Close one long side of a robot's control box, and let cooling air in.

- Datum: the middle of the box's length, and its underside.
- The box is 518 mm long outside and 205 mm high. Its tray has end walls, and a flange 36 mm high along this side.
- On the right side of the robot, a radio antenna sits on the rear end wall, 140 mm up. Its flange, 40 mm across, reaches to 20 mm from this part's outer face. The left side takes the same part.
- Four M4 screws enter the flange 23 mm up, at 77 and 231 mm to each side of the middle.
- The lid is 2 mm thick, and squeezes a foam gasket to 2 mm on this part's top edge. Its lip covers the top 18 mm of the box. Five M4 screws come through it 194 mm up, 106 mm apart.
- At least 50 cm² of air opening, backed by a filter mat 464 by 132 mm centred 121 mm up.
- Falling rain must stay out.
- Twenty a year, with no tool made specially.

Air openings that shed rain call for louvres, and a turret press forms them with a standard tool. So the panel is 2 mm DC01, sheared, punched, louvred, folded and powder-coated.

Twenty louvres, each 80 by 14 mm and raised 6 mm, stand in five rows of four. They open downward with a gap of 4 mm: 20 × 72 × 4 = 58 cm². Their field is 443 by 118 mm, so the mat covers all of it.

Both ends are folded back 18 mm. These returns lap the tray's end walls, cover the corners and stiffen the sheet. The laps and the tray's open corners are bedded in seam sealant, since bare metal would let rain creep in. A return of 20 mm would touch the antenna's flange, with no room for folding tolerance or paint; 18 mm leaves 2 mm. Four 4.5 mm holes meet the tray's flange. Five 5.4 mm holes along the top take clinch nuts for the lid, because 2 mm sheet is too thin for a good M4 thread.

The part in FreeCAD (millimetres):

```python
"""Box side. Lies with its outside up: x along the box, y is the height over the ground; the box's underside is at y = 345."""

import FreeCAD as App
import Part
from FreeCAD import Vector

CLEAR = {2: 2.4, 2.5: 2.9, 3: 3.4, 4: 4.5, 5: 5.5, 6: 6.6, 8: 9, 10: 11, 12: 13.5, 16: 17.5, 20: 22}  # ISO 273 medium
CLINCH = {3: (4.2, 6.3, 1.5), 4: (5.4, 7.9, 2), 6: (8.7, 11, 4)}  # self-clinching nuts: hole, body, height
DECK_Z = 345
BOX_L = 518
BOX_TOP = 550
BOX_T = 2
BOX_RETURN = 18  # 2 clear of the radio antenna's flange
PANEL_SCREWS_X, PANEL_SCREWS_Z, LID_SCREWS_X, LID_SCREWS_Z = (-231, -77, 77, 231), 368, range(-212, 213, 106), 539
LOUVRE, LOUVRE_PITCH, LOUVRE_COUNT, LOUVRE_Z = (80, 14, 6), (121, 26), (4, 5), 466


def prism(points, way):
    """A polygon extruded along way."""
    return Part.Face(Part.makePolygon(points + points[:1])).extrude(way)


PANEL_Y = (DECK_Z + 1, BOX_TOP - 2 * BOX_T)


def rounded_block(width, top, radius):
    """A block over the panel's height, from the ends of the returns up to top, with its two long upper edges rounded."""
    block = Part.makeBox(width, PANEL_Y[1] - PANEL_Y[0], top + BOX_RETURN, Vector(-width / 2, PANEL_Y[0], -BOX_RETURN))
    edges = [e for e in block.Edges if abs(e.CenterOfMass.z - top) < 1e-6 and e.BoundBox.YLength > 1]
    return block.makeFillet(radius, edges)


def louvre_points():
    (dx, dy), (nx, ny) = LOUVRE_PITCH, LOUVRE_COUNT
    return [((i - (nx - 1) / 2) * dx, (j - (ny - 1) / 2) * dy + LOUVRE_Z) for i in range(nx) for j in range(ny)]


louvred = True

l, w, h = LOUVRE
hood = prism([Vector(-l / 2, -w / 2, 0), Vector(-l / 2, w / 2, 0), Vector(-l / 2, -w / 2, h)], Vector(l, 0, 0))
hood = hood.common(prism([
    Vector(-l / 2, -w, 0),
    Vector(l / 2, -w, 0),
    Vector(l / 2 - h - 1, -w, h + 1),
    Vector(h + 1 - l / 2, -w, h + 1),
], Vector(0, 2 * w, 0)))

side = rounded_block(BOX_L, 0, 2 * BOX_T).cut(rounded_block(BOX_L - 2 * BOX_T, -BOX_T, BOX_T))
if louvred:
    side = side.multiFuse([hood.translated(Vector(x, y, 0)) for x, y in louvre_points()]).removeSplitter()
    side = side.cut([hood.translated(Vector(x, y, -BOX_T)) for x, y in louvre_points()])

holes = [Part.makeCylinder(CLEAR[4] / 2, BOX_T, Vector(x, PANEL_SCREWS_Z, -BOX_T)) for x in PANEL_SCREWS_X]
holes += [Part.makeCylinder(CLINCH[4][0] / 2, BOX_T, Vector(x, LID_SCREWS_Z, -BOX_T)) for x in LID_SCREWS_X]
side = side.cut(holes).removeSplitter()

result = side
Part.show(result)
```
